Our shock mount holds a microphone in a split spring-steel cage. I need the soft layer between them. The microphone is a painted steel cylinder, 43 mm in diameter. Closed on it, the cage has an inside diameter of 47.4 mm and touches it through two bands, each 10 mm high, one near each end. Each band is open over 30 degrees, where the cage splits.

The layer must not scratch the paint, and it has to stop a microphone of about half a kilo from sliding at any angle, upside down included. Aim for a squeeze of 20 to 40% of its thickness. It stays in the cage when the microphone is taken out. One for each band makes 100,000 a year.

The gap between body and cage is (47.4 − 43) / 2 = 2.2 mm. Foam 3 mm thick is squeezed by 0.8 mm, or 27%. At 2.5 mm it would be squeezed only 12%, and at 4 mm 45%, both outside the range.

Foam is soft on paint and grips it by friction over nearly the whole circumference. The strip is 10 mm high, the full height of its band.

It covers 320 degrees, while the band covers 330. Each end therefore stops 5 degrees, about 2 mm, short of the split, which leaves room for error in gluing before foam hangs into the opening.

The liner is a plain rectangle, die-cut from sheet, curled into the cage and glued there. It needs no mould, and both bands take the same strip.

CAD program (CadQuery, mm):

```python
"""Liner."""

import cadquery as cq

CAGE_R = 23.7
CAGE_GAP = 30
BAND_H = 10
FOAM_T, LINER_GAP = 3, CAGE_GAP + 10  # foam liners

liner = (
    cq.Workplane("XZ")
    .moveTo(CAGE_R - FOAM_T / 2, 0)
    .rect(FOAM_T, BAND_H)
    .revolve(360 - LINER_GAP, (0, 0, 0), (0, 1, 0))
    .rotate((0, 0, 0), (0, 0, 1), LINER_GAP / 2)
)

result = liner
```
